Inside each motor pod of a delivery aircraft, a round speed controller has to shed its heat into the pod's aluminium floor. The same floor has a slot for the motor's leads, which must be closed against rain. One part should do both. Datum: the motor's axis, x outward.

- The board, 47 mm across, lies 3 mm from the floor inside a 49 mm bore.
- The slot is 14.6 mm long across x and 5 mm wide, centred at x = 18.5. Three AWG20 leads pass through it at y = 0 and ±4.8.
- Four screw heads, 5.7 mm across, stand on the floor at x and y = ±8.84.
- A clip 9 mm across spins on the axis in the same gap, under a 16 mm hole in the floor.
- The board rests on ledges beyond y = ±15 and must not be bent.
- −20 to 50 °C outside; 1,200 a year.

Soft heat-conducting silicone suits both tasks: it follows the board's solder joints and seals under light pressure. I take a 3.5 mm sheet and squeeze it by 0.5 mm, which presses on the board only gently.

The pad starts at x = 5.3, 0.8 mm clear of the spinning clip, and follows the bore at a radius of 23.8 mm. It is 27 mm wide, so it stays off the ledges and covers the slot with 6 mm to spare at each end. Two notches pass the outer screw heads.

About 280 mm² rests on solid metal. With a sheet of 3 W/(m K), 3 mm thick, that gives roughly 3.6 K per watt.

The leads pass through three 1.5 mm holes. A silicone-covered AWG20 lead is about 1.8 mm across, so it stretches its hole by 0.3 mm and is gripped all round. Over the slot no floor backs the pad, so the squeeze can't be relied on to close the silicone round the leads: 2 mm holes would leave a gap of about 0.1 mm all round, and rain would creep in along each lead. The outline is laser-cut and the holes are pierced in a jig.

The model, in build123d:

```python
"""Heat pad. It also seals the slot of the motor leads, which pass through it."""

import math
from build123d import *

def polar(r, angle, centre=(0, 0)):
    return centre[0] + r * math.cos(math.radians(angle)), centre[1] + r * math.sin(math.radians(angle))


def ring(r, count, start=0):
    return [polar(r, start + 360 * k / count) for k in range(count)]


SQUEEZE = 0.5  # of the pad, between board and floor
POD_D = 52
POD_FLOOR = 11
POD_LEDGE = 8
ESC_D = 47
LEAD_X = 18.5
LEAD_PITCH = 4.8
LEADS = [(LEAD_X, k * LEAD_PITCH) for k in (1, 0, -1)]
HEAT_PAD_X, HEAT_PAD_W, HEAT_PAD_T, LEAD_D = 5.3, 27, POD_FLOOR - POD_LEDGE + SQUEEZE, 1.5  # LEAD_D: holes that grip the 1.8 mm leads
MOTOR_SCREWS = ring(12.5, 4, 45)
CUT = Mode.SUBTRACT


def rod(d, start, end, at=((0, 0),), axis="z", mode=Mode.ADD):
    """Cylinders along an axis from start to end; at holds their other two coordinates."""
    k = "xyz".index(axis)
    with Locations([(*p[:k], (start + end) / 2, *p[k:]) for p in at]):
        Cylinder(d / 2, abs(end - start), rotation=[(0, 90, 0), (90, 0, 0), (0, 0, 0)][k], mode=mode)


def bore(d, start, end, at=((0, 0),), axis="z"):
    rod(d, start, end, at, axis, CUT)


def block(xs, ys, zs, r=0, mode=Mode.ADD, draft=0):
    """A block between limits, with upright corners of radius r; one number stands for plus and minus. Draft narrows it toward the second height."""
    xs, ys, zs = (v if isinstance(v, tuple) else (-v, v) for v in (xs, ys, zs))
    with BuildSketch(Plane((sum(xs) / 2, sum(ys) / 2, zs[0]), (1, 0, 0), (0, 0, zs[1] - zs[0]))) as plan:
        Rectangle(abs(xs[1] - xs[0]), abs(ys[1] - ys[0]))
        if r:
            fillet(plan.vertices(), r)
    extrude(plan.sketch, abs(zs[1] - zs[0]), taper=draft, mode=mode)


with BuildPart() as pad:
    block((HEAT_PAD_X, POD_D), HEAT_PAD_W / 2, (0, HEAT_PAD_T), 2)
    rod(ESC_D + 0.6, 0, HEAT_PAD_T, mode=Mode.INTERSECT)
    for x, y in MOTOR_SCREWS:
        block((-POD_D, x + 2.9), (y - math.copysign(2.9, y), math.copysign(POD_D, y)), (0, HEAT_PAD_T), 2.9, CUT)
    bore(LEAD_D, 0, HEAT_PAD_T, LEADS)

result = pad.part
```
